We need the floor under a drone's front electronics; it also keeps the frame square. Build 3,000 a year, for outdoor use.

Datum: airframe centreline, x aft, y right. It lies against the undersides of two rails (|y| 155 to 185, starting at x = -384). Room: x -486 to -268, |y| up to 185; ahead of the rails the chin's walls leave only |y| up to 160, narrowing from there at x = -430 to 90 at x = -486.

Screws from below:
- Cross members, M4: x -369, -280; y ±90

Screws through it:
- Legs, M5, 250 N each: (-353.8, ±164.1), (-336.2, ±164.1), (-345, ±141)
- Chin, tapping 4.2: (-406, ±70)
- Radar, M4: (-452, ±32)

M3 threads needed:
- Board: (-353.5, ±43), (-295.5, ±43)
- Hood: (-358, ±67), (-291, ±67)
- Boxes: (-355.5, ±90), (-293.5, ±90), (-398, 81), (-398, 143)
- Camera: (-474, ±20)

Leads, 8 mm: (-356.5, -120), (-356.5, -106), (-458, ±7), (-408, -124), (-452, -88)

Keep a driver's way open at (-324, ±175).

Everything here bolts to one level, from above or below, so a flat plate does the job without a bend. I cut it by laser from 2.5 mm 5052-H32, which resists weather well, and anodise it. In its own plane the sheet is stiff, and the four M4 screws into the cross members let it hold the frame square.

It reaches from x = -481 to -274. Under the rails it is 364 mm wide. Ahead of them it steps in to 312 mm and tapers to 160 mm at the front, inside the room given.

Sheet this thin holds little thread, so the M3 places are 4.2 mm holes for pressed-in nuts, which also leave the top flush. A round-ended notch 10 mm wide in each side edge leaves the way to the cover screw open.

The part in CadQuery (millimetres):

```python
"""Front deck."""

import math
import cadquery as cq

RAIL_FRONT = -384
TRUSS_SCREW_Y = 45
DECK_T = 2.5
LEAD_D = 8
CLINCH_HOLE = {3: 4.2, 4: 5.4}
CLEAR = {3: 3.4, 4: 4.5, 5: 5.5, 6: 6.6, 8: 9}  # ISO 273 medium
HINGE_X = -307
BOLT_COLUMNS = (-27, 62)
CHIN_SCREWS, RADAR_SCREWS = [(-406, -70), (-406, 70)], [(-452, -32), (-452, 32)]
WHIP_AT = (-408, -124)
PLUG_AT = (-452, -88)
COVER_SCREW_Y = 175
LEG_Y = 152
LEG_SPLAY = 36
LEG_PATTERN = [(15, -LEG_SPLAY), (15, LEG_SPLAY), (11, 180)]  # its screws by radius and angle from outboard
LEG_X = -345
SIGNAL_X = -324.5
SIGNAL_HOLES = [(x, y) for x in (-29, 29) for y in (-43, 43)]
BOX_Y = 90
BOX_SCREW_X = 31
CAMERA_POSTS = [(-474, -20), (-474, 20)]
RECEIVER_AT = (-398, 112)
HOOD_EAR = (33.5, 5)
SIGNAL_HOOD_Y = 62


def both(half):
    """A half outline and its mirror image about the u axis."""
    return [*half, *[(x, -y) for x, y in reversed(half)]]


def polar(r, angle):
    return r * math.cos(math.radians(angle)), r * math.sin(math.radians(angle))


TRUSS_X = sorted(HINGE_X - x for x in BOLT_COLUMNS)
LEG_SCREWS = []
for side in (-1, 1):
    for r, a in LEG_PATTERN:
        x, y = polar(r, side * (90 + a))
        LEG_SCREWS.append((LEG_X + x, side * LEG_Y + y))
DECK_SCREWS = [(x, side * 2 * TRUSS_SCREW_Y) for x in TRUSS_X for side in (-1, 1)]
BOX_SCREWS = [(SIGNAL_X + way * BOX_SCREW_X, side * BOX_Y) for side in (-1, 1) for way in (-1, 1)]  # radio, junction box
BOX_SCREWS += [(RECEIVER_AT[0], RECEIVER_AT[1] + way * BOX_SCREW_X) for way in (-1, 1)]  # receiver
HOOD_SCREWS = [(SIGNAL_X + way * HOOD_EAR[0], side * (SIGNAL_HOOD_Y + HOOD_EAR[1])) for side in (-1, 1) for way in (-1, 1)]
BOARD_POSTS = [(SIGNAL_X + x, y) for x, y in SIGNAL_HOLES]
DECK_NUTS = BOARD_POSTS + BOX_SCREWS + HOOD_SCREWS + CAMERA_POSTS
PUMP_LEADS, RADAR_LEADS = [(-356.5, -120), (-356.5, -106)], [(-458, -7), (-458, 7)]
FRONT_LEADS = [*PUMP_LEADS, *RADAR_LEADS, WHIP_AT, PLUG_AT]
half = [(-481, 80), (-396, 156), (RAIL_FRONT, 156), (RAIL_FRONT, 182), (TRUSS_X[1] + 6, 182)]
cover_x = -324

deck = cq.Workplane("XY").polyline(both(half)).close().extrude(-DECK_T)
deck = deck.edges("|Z").filter(lambda e: abs(e.Center().y) > 181).fillet(4)
deck = (
    deck.edges("|Z")
    .filter(lambda e: abs(e.Center().x - RAIL_FRONT) < 0.1 and abs(e.Center().y) < 157)
    .fillet(3)
)
deck = deck.edges("|Z").filter(lambda e: e.Center().x < -395).fillet(8)

for spots, d in (
    (DECK_SCREWS + CHIN_SCREWS + RADAR_SCREWS, CLEAR[4]),
    (LEG_SCREWS, CLEAR[5]),
    (DECK_NUTS, CLINCH_HOLE[3]),
    (FRONT_LEADS, LEAD_D),
):
    deck = deck.cut(cq.Workplane("XY").pushPoints(spots).circle(d / 2).extrude(-DECK_T))

# open slots for the cover screws
slots = (
    cq.Workplane("XY")
    .pushPoints([(cover_x, side * (COVER_SCREW_Y + 10)) for side in (-1, 1)])
    .slot2D(30, 10, 90)
    .extrude(-DECK_T)
)

result = deck.cut(slots)
```
